- Lid on the side of a robot's base. The backup cell is reached by taking it off, and hangs on its inner face.
- Datum: x forward from the turning axis, y left, z up from the foot.
- Flat wall at y 66, with an opening x -143 to -108, z 100 to 156, and M3 threads at (x, z) = (-147, 23), (-122, 23), (-147, 166), (-98, 166).
- Cell 14.5 x 50 mm, upright at x -132, in a stuck-on clip; beside it a stuck-on socket, x -122 to -109.
- Obstacles on the wall: the foot, ahead of x -100 up to z 24; the base's round body with its buttress, ahead of x -90; and the wall's rear edge at x -157.
- Load: the cell's 19 g, and fingers.
- Indoors, closed to IP40; seen by the customer. 1,000 a year.

Nothing here needs depth, so a flat plate does it. I laser-cut it from 2 mm 5052 aluminium, deburr it and paint it to match the base. There is no tool to pay for, and a chipped edge won't rust.

The upper part is 60 mm wide, from x -152 to -92, and overlaps the opening by at least 9 mm all round. That leaves a flat land for closing it, and room for clip and socket on the back within the opening.

The two lower threads are far below the opening, so the plate runs down to z 10. There it narrows to x -116, which keeps it 16 mm clear of the foot; at full width it would run into it. The corners are rounded to 4 mm because the lid is handled. Four plain 3.4 mm holes take the screws.

CAD program (build123d, mm):

```python
"""Side lid."""

import math
from typing import NamedTuple
from build123d import *

CUT = Mode.SUBTRACT
FRONT = (1, 0, 0)
LEFT = (0, 1, 0)
UP = (0, 0, 1)
PITCH = {2: 0.4, 2.5: 0.45, 3: 0.5, 4: 0.7, 5: 0.8, 6: 1, 8: 1.25, 10: 1.5}
CLEARANCE = {2: 2.4, 2.5: 2.9, 3: 3.4, 4: 4.5, 5: 5.5, 6: 6.6, 8: 9, 10: 12}
CAP_HEAD = {2: (3.8, 1.5), 2.5: (4.5, 2), 3: (5.5, 2.5), 4: (7, 3), 5: (8.5, 4), 6: (10, 5), 8: (13, 6), 10: (16, 8)}  # ISO 4762: head, key


class Screws(NamedTuple):
    """A set of screws. Its points lie on the tapped face, and its axis points to the heads."""
    points: list
    axis: tuple
    size: float
    length: float
    grip: float
    through: float = 0  # the tapped wall's thickness, where the thread runs right through
    kind: str = "ISO4762"

    @property
    def tap_depth(self):
        return self.through + 2 * PITCH[self.size] if self.through else math.ceil(self.length - self.grip + 1.5 * PITCH[self.size])

    @property
    def drill_depth(self):
        return self.tap_depth + (0 if self.through else 2 * PITCH[self.size])

    @property
    def counterbore(self):
        return math.ceil(CAP_HEAD[self.size][0] + 0.5)


def at_y(y, places):
    return [(x, y, z) for x, z in places]


def facing(point, axis, x_dir=None):
    return Plane(point, x_dir=x_dir or (UP if axis[0] else FRONT), z_dir=axis)


BOX_Y = 66
SHEET = 2
LID = [(-152, 10), (-116, 10), (-114, 88), (-92, 96), (-92, 174), (-152, 174)]
LID_SCREWS = Screws(at_y(BOX_Y, [(-147, 23), (-122, 23), (-147, 166), (-98, 166)]), LEFT, 3, 6, SHEET)


def drill(points, axis, profile, mode=CUT, x_dir=None):
    """The same revolved profile at several places."""
    corners = [p for p, q in zip(profile, [*profile[1:], profile[0]]) if math.dist(p, q) > 1e-6]
    with BuildSketch(Plane.XZ, mode=Mode.PRIVATE) as section:
        Polygon(*corners, align=None)
    shape = Solid.revolve(section.sketch.face(), 360, Axis.Z)
    add([facing(p, tuple(axis), x_dir).location * shape for p in points], mode=mode)


def clear(screws, sunk=0):
    """Clearance holes, counterbored for so far above the heads' seat."""
    hole, head = CLEARANCE[screws.size] / 2, screws.counterbore / 2
    top = [(head, screws.grip), (head, screws.grip + sunk)] if sunk else []
    drill(screws.points, screws.axis, [(0, 0), (hole, 0), (hole, screws.grip), *top, (0, screws.grip + sunk)])


def pocket(corners, r, y0, y1, mode=Mode.ADD):
    """A prism along y on a rounded outline of (x, z)."""
    with BuildSketch(Plane.XZ.offset(-y0), mode=Mode.PRIVATE) as outline:
        Polygon(*corners, align=None)
        fillet(outline.vertices(), r)
    extrude(outline.sketch, y1 - y0, dir=LEFT, mode=mode)


with BuildPart() as part:
    pocket(LID, 4, BOX_Y, BOX_Y + SHEET)
    clear(LID_SCREWS)

result = part.part
```
